- Passes a toy motor's torque from a pinion to a crank hub.
- The hub: 6 mm round with two flats 4.5 mm apart, 5.5 mm long, ending at a step towards the rear.
- The pinion: 18 teeth, module 1, 20 degree pressure angle, 4 mm wide, axis 20 mm below the hub's.
- Two fixed plates, with faces 7 mm apart, stand in front of and behind the wheel. The hub's flats and the pinion's teeth are centred between them.
- A fixed post passes 13.75 mm to one side of the hub's axis.
- Torque: 12 mN m rated, 49 mN m when the motor stalls; 82 rpm.
- A child slips it on by hand, and may pick it up either way round.
- Dry, indoors, no grease. Yearly need: 30,000.

Centres 20 mm apart and an 18-tooth pinion leave one answer: 22 teeth of module 1. Their tips reach 12 mm, which passes the post with 1.75 mm to spare.

I mould it in acetal, which runs against the pinion without grease. A stall puts 49 / 11 = 4.5 N on the teeth, little for a rim 2.5 mm wide.

The 9 mm hub is 5.5 mm long, as long as the crank's flats. Its bore has matching flats with 0.1 mm of play, so the wheel slips on without force. Nothing needs to fix it there. The step stops it at the rear, and the front plate is only 0.75 mm away, so it cannot leave the flats or the pinion's wider teeth.

The hub stands out equally on both sides of the teeth. The wheel therefore has no wrong way round. The thinnest wall, beside the round part of the bore, is about 1.4 mm.

The part in FreeCAD (millimetres):

```python
"""Drive wheel."""

import math
import FreeCAD as App
import Part
from FreeCAD import Vector

DRAFT = 1
MODULE, PRESSURE_ANGLE, TOOTH_THINNING = 1, 20, 0.1
WHEEL_TEETH = 22
GEAR_FACE = 2.5
JOURNAL_D = 6
HUB_FLATS = 4.5
WHEEL_HUB_D, WHEEL_HUB_L, WHEEL_PLAY = 9, 5.5, 0.1


def polar(radius, degrees):
    return Vector(radius * math.cos(math.radians(degrees)), radius * math.sin(math.radians(degrees)), 0)


def flatted(d, flats):
    """A circle with two flats."""
    r, x = d / 2, flats / 2
    y = math.sqrt(r**2 - x**2)
    return drawn([
        [Vector(x, -y, 0), Vector(x, y, 0)],
        [Vector(x, y, 0), Vector(0, r, 0), Vector(-x, y, 0)],
        [Vector(-x, y, 0), Vector(-x, -y, 0)],
        [Vector(-x, -y, 0), Vector(0, -r, 0), Vector(x, -y, 0)],
    ])


def drawn(strokes):
    """The face inside a closed chain of strokes: two points make a line, three an arc."""
    edges = []
    for points in strokes:
        curve = Part.LineSegment if len(points) == 2 else Part.Arc
        edges.append(curve(*points).toShape())
    return Part.Face(Part.Wire(edges))


def toothed(teeth, first):
    """An involute gear's outline with round roots; its first tooth stands at that angle."""
    pitch_r, step = MODULE * teeth / 2, 360 / teeth
    base_r = pitch_r * math.cos(math.radians(PRESSURE_ANGLE))

    def involute(r):
        angle = math.acos(base_r / r)
        return math.degrees(math.tan(angle) - angle)

    def flank(middle, side):
        half = math.degrees((math.pi * MODULE / 2 - TOOTH_THINNING) / 2 / pitch_r) + involute(pitch_r)
        return [polar(r, middle + side * (half - involute(r))) for r in (base_r, pitch_r, pitch_r + MODULE)]

    strokes = []
    for k in range(teeth):
        middle = first + k * step
        rising, falling = flank(middle, -1), flank(middle, 1)[::-1]
        root = polar(pitch_r - 1.25 * MODULE, middle + step / 2)
        strokes += [rising, [rising[-1], falling[0]], falling, [falling[-1], root, flank(middle + step, -1)[0]]]
    return drawn(strokes)


def wheel_bore():
    profile = flatted(JOURNAL_D + WHEEL_PLAY, HUB_FLATS + WHEEL_PLAY)
    profile.translate(Vector(0, 0, (GEAR_FACE - WHEEL_HUB_L) / 2))
    return profile.extrude(Vector(0, 0, WHEEL_HUB_L))


# alike on both sides; it slips on to the crank gear's flats, and the plates shut it in
wheel = toothed(WHEEL_TEETH, 0).extrude(Vector(0, 0, GEAR_FACE))
hub_h = (WHEEL_HUB_L - GEAR_FACE) / 2
hub_end_r = WHEEL_HUB_D / 2 - hub_h * math.tan(math.radians(DRAFT))
for z, way in ((0, -1), (GEAR_FACE, 1)):
    hub = Part.makeCone(WHEEL_HUB_D / 2, hub_end_r, hub_h, Vector(0, 0, z), Vector(0, 0, way))
    wheel = wheel.fuse(hub).removeSplitter()
wheel = wheel.cut(wheel_bore()).removeSplitter()

result = wheel
Part.show(result)
```
